In a drone motor, two ball bearings of 12 x 24 x 6 mm carry a 12 mm shaft, and a part between their inner rings sets how far apart they sit. The datum is the upper face of the lower bearing, which bears on a housing shoulder there. The upper bearing's own shoulder is 16.8 mm higher; both shoulders are held to 0.05 mm either way, and that bearing must never touch its shoulder. The inner rings are 15.8 mm outside, and nothing that turns may reach past them. An M5 screw clamps the stack with up to about 3 kN, and the shaft turns at up to 4,000 rpm. Yearly need: 720.

Length is what matters here. If the upper bearing reached its shoulder, the screw would pull the inner rings together against fixed outer rings and load the balls. I make the spacer 17 mm long, 0.2 mm more than the distance between the shoulders, and hold it to 0.05 mm. With both shoulders and the spacer at their worst, 0.2 − 0.15 = 0.05 mm of clearance remains.

A plain turned ring of 6061-T6 does the job. Both faces can be cut true to the bore, so the clamped rings stay square. The bore of 12.1 mm slides over the shaft. The outside is 15 mm, 0.4 mm inside the rings' edge all round, so it can't rub on a seal. The section is 62 mm², and 3 kN presses it with 49 MPa, well within the alloy's strength.

CAD program (OpenSCAD, mm):

```openscad
// Bearing spacer.

$fn = 96;

SHAFT_D = 12;
BEARING_W = 6;
BEARING_Z = [12, 35];

SEAT_LOW = BEARING_Z[0] + BEARING_W;
SEAT_HIGH = BEARING_Z[1];

eps = 0.01;

module ring(d, bore, length) {
    difference() {
        cylinder(d = d, h = length);
        translate([0, 0, -eps])
            cylinder(d = bore, h = length + 2 * eps);
    }
}

ring(15, SHAFT_D + 0.1, SEAT_HIGH - SEAT_LOW);
```
